A drone's top battery is strapped to a 2 mm aluminium sled. The sled drops over four fixed points on a flat rest, slides 13 mm forward and is then held down by them; a separate screw locks it. Design the fixed point. Four a year.

Datum is the rest's top face, where the sled lies. Each keyhole in the sled has a 15 mm round entry and a 9 mm wide slot. An M4 countersunk screw comes down through your part and the rest, and takes a nut below. The battery's underside is 8 mm above the rest, and nothing may touch it.

Pack and sled weigh a little over 4 kg. Allow for 3 g upward in a rebound, about 130 N over all four. The pack is changed after every flight, outdoors, often with dust about.

A mushroom shape does it: an 8 mm neck for the 9 mm slot and a 14 mm head that passes the 15 mm entry. Once slid forward, the head overlaps the sled by 2.5 mm on each side. The pull is only some 33 N per stud, so wear and fit matter more than strength.

The neck is 2.2 mm high, leaving the 2 mm sled 0.2 mm of play: enough to slide with dust about, too little to rattle much. The head's lower rim is chamfered by 0.5 mm, so the sled's edge rides under it.

The head is 3 mm thick, which holds the 9 mm countersink and sinks the screw flush. At 5.2 mm overall the stud stays 2.8 mm clear of the battery. It is a round part, so it is turned from 6061-T6 bar, and anodised because the sled rubs on it at every change.

The part in build123d (millimetres):

```python
"""Pack stud."""

from build123d import *

LEAD_IN = 0.5
M4_CLEAR = 4.5
M4_SINK_D = 9
STUD_NECK = (8, 2.2)
STUD_HEAD = (14, 3)
BASE = (Align.CENTER, Align.CENTER, Align.MIN)
Z = Vector(0, 0, 1)


def bore(start, way, d, depth, lead_in=0):
    """A round hole from start along way, with a lead-in at its mouth."""
    with Locations(Plane(start, z_dir=way)):
        Cylinder(d / 2, depth, align=BASE, mode=Mode.SUBTRACT)
        if lead_in:
            Cone(d / 2 + lead_in, d / 2, lead_in, align=BASE, mode=Mode.SUBTRACT)


def turned(profile):
    """A body of revolution about z, from (radius, z) corners."""
    with BuildPart() as piece:
        with BuildSketch(Plane.XZ):
            Polygon(*profile, align=None)
        revolve(axis=Axis.Z)
    return piece.part


STUD_H = STUD_NECK[1] + STUD_HEAD[1]

(neck_d, neck_h), head = STUD_NECK, STUD_HEAD[0] / 2
with BuildPart() as piece:
    add(turned([(0, 0), (neck_d / 2, 0), (neck_d / 2, neck_h), (head - LEAD_IN, neck_h), (head, neck_h + LEAD_IN), (head, STUD_H), (0, STUD_H)]))
    bore((0, 0, STUD_H), -Z, M4_CLEAR, STUD_H, (M4_SINK_D - M4_CLEAR) / 2)

result = piece.part
```
